- Function: the axle of a hand-folded hinge in a robot's mast.
- Datum: the hinge's mid-plane; distances run along the axis.
- Middle: the mast turns on the pin in an 8.3 mm bore, and washers with 15 mm bores lie at its ends.
- Left cheek: an 8.2 mm bore from 13.5 to 20. Over its last 4 mm it has a flat 3.1 from the axis, to stop the pin turning.
- Right side: a sliding bush of 8.1 mm bore starts at 13.5, then disc springs of 8.2 mm bore.
- Caps: one at each end, their hubs at 20. An M4 × 12 screw holds each, its head seated at 23.8. The left cap is tightened hard on the pin. The right one sets the springs and must be able to move in by 0.8.
- Load: 1,200 N of steady pull, and 530 N across the middle.
- Quantity: 100 a year.

The pin is axle, tie rod and adjuster at once. It is 8 mm ground stainless 303, which needs no plating and is easy to tap.

Taken as a beam of 32 mm span with all 530 N at its middle, it sees 530 × 32/4/50 = 85 MPa. The 1,200 N pull adds about 35 MPa where the tapped end has its flat. Both are well within the steel.

The left end reaches 20, so its cap clamps on it. The right end stops at 19.2, which leaves the 0.8 mm the right cap needs before it would bottom. That makes the pin 39.2 mm long.

Both ends are tapped M4, 10 mm deep; the screws reach at most 8.2. A flat 3 mm from the axis and 4 mm long, on the left end only, fits the cheek and keeps the pin still while either screw is turned.

The part in CadQuery (millimetres):

```python
"""Long hinge pin."""

import cadquery as cq

LEAD_IN = 0.5
MID_TONGUE = 13
PIN_D = 8
PIN_THREAD = (4, 10, 13)
PIN_FLAT = (3, 4)
HINGE_GAP = 0.5
BUSH_FLOOR = 3
STACK_L = 3.5
ADJUST = 0.8
MID_HUB = MID_TONGUE + HINGE_GAP + BUSH_FLOOR + STACK_L  # where the caps' hubs end: the left on the pin, the right on the springs

hub = MID_HUB

(d, tapped, drilled), r = PIN_THREAD, PIN_D / 2
half = lambda end: [(0, end - drilled - 0.6), (1.65, end - drilled), (1.65, end - tapped), (d / 2, end - tapped), (d / 2, end), (r - LEAD_IN, end), (r, end - LEAD_IN)]

result = (
    cq.Workplane("XZ")
    .polyline(half(hub) + [(x, -z) for x, z in half(hub - ADJUST)[::-1]])
    .close()
    .revolve(360, (0, 0, 0), (0, 1, 0))
    .cut(cq.Workplane("XY", origin=(PIN_FLAT[0] + r, 0, hub)).box(PIN_D, PIN_D, 2 * PIN_FLAT[1]))
)
```
